This is a side member of a swinging frame that turns about a horizontal axis. Take that axis as datum, z along the member.

On its outer face, 125 mm from the frame's middle, sits a pivot shaft: a 40 mm collar, a 16 mm spigot 10 long with an M8 thread in its end, and a 6 x 16 dowel at z = 14 that enters the collar by 6. Higher up, two cross plates, front and back, reach from z = 69 to 129. Each has a shallow rebate for the member, and the rebates' floors are 47 mm apart. M6 bolts run front to back at z = 81 and 121.

A tilting yoke inside the frame strikes the inner face, 105 mm from the middle, at about z = -5 with about 200 N. With the frame horizontal, the member carries 575 N crosswise, acting at the axis but led in through the plates. One of the two shafts is driven, and puts up to 45 N m about the axis into its member as well. Two are needed each year.

The crosswise load enters through the plates, so the moment grows with height: 575 x 0.081 = 47 N m at the lower bolt. On the driven side the shaft's 45 N m can add to that, 92 N m in all. At that bolt the section is 47 deep and 13.4 wide beside the hole, which gives about 19 MPa. Flat bar 20 x 50 in 6061 is ample, milled to 152 long.

Each edge is cut back 1.5 mm over the top 60 mm. The plates sit against the shoulders this leaves, which square the frame without relying on bolt clearance.

The shaft's spigot enters a 16 mm bore, 11 deep, and the dowel a hole 10 deep; both are cut in one set-up so the shaft stands square. One M8 screw from inside draws the collar on. It is countersunk, because the yoke strikes that face at its rim. The bar runs on to z = -23, which leaves metal all round that place.

The model, in CadQuery:

```python
"""Arm. The pivot shaft stands on +x, the outer side."""

import cadquery as cq

CLEAR = {3: 3.4, 4: 4.5, 5: 5.5, 6: 6.6, 8: 9, 10: 10.5}
CSINK, SUNK = {5: 11.2, 8: 17.92}, 0.3  # ISO 10642: the head, and how far it lies under the face
DOWEL_D = 6
DOWEL_L = 16
LEAD = 0.5  # lead-in chamfer of every fit
REAM_STOCK, REAM_RUNOUT = 0.2, 1  # the drill is smaller than the reamer and goes deeper
FRAME_TOP = 129
FRAME_D = 60
ARM_T, ARM_W, ARM_LOW = 20, 50, 23
PLATE_T, PLATE_H = 8, 60
PLATE_GAP = FRAME_D - 2 * PLATE_T
HALVING = (ARM_W - PLATE_GAP) / 4  # arm and plate are each rebated so deep: the shoulders square the frame
FRAME_BOLTS = (81, 121)
SHAFT_SPIGOT = 16
SHAFT_SPIGOT_L = 10
SHAFT_DOWEL, SHAFT_DOWEL_OUT = 14, 6  # its radius, and how far it stands out of the arm
SIDES = (-1, 1)


def dowel_hole(body, face, point, depth, d=DOWEL_D):
    return (
        body.faces(face).workplane(origin=(0, 0, 0))
        .pushPoints([point]).cskHole(d, d + 2 * LEAD, 90, depth)
        .faces(face).workplane(origin=(0, 0, 0))
        .pushPoints([point]).hole(DOWEL_D - REAM_STOCK, depth + REAM_RUNOUT)
    )


rebates = (
    cq.Workplane("XY", origin=(0, 0, FRAME_TOP))
    .pushPoints([(0, s * ARM_W / 2) for s in SIDES])
    .rect(ARM_T, 2 * HALVING)
    .extrude(-PLATE_H)
)

arm = (
    cq.Workplane("XY", origin=(0, 0, -ARM_LOW))
    .box(ARM_T, ARM_W, ARM_LOW + FRAME_TOP, centered=(True, True, False))
    .cut(rebates)
    .faces(">X").workplane(origin=(0, 0, 0))
    .cskHole(SHAFT_SPIGOT, SHAFT_SPIGOT + 2 * LEAD, 90, SHAFT_SPIGOT_L + 1)
)
arm = dowel_hole(arm, ">X", (0, SHAFT_DOWEL), DOWEL_L - SHAFT_DOWEL_OUT)
arm = (
    arm.faces("<X").workplane(origin=(0, 0, 0))
    .cskHole(CLEAR[8], CSINK[8] + 2 * SUNK, 90)
    .faces(">Y").workplane(origin=(0, 0, 0))
    .pushPoints([(0, z) for z in FRAME_BOLTS])
    .hole(CLEAR[6])
)

result = arm
```
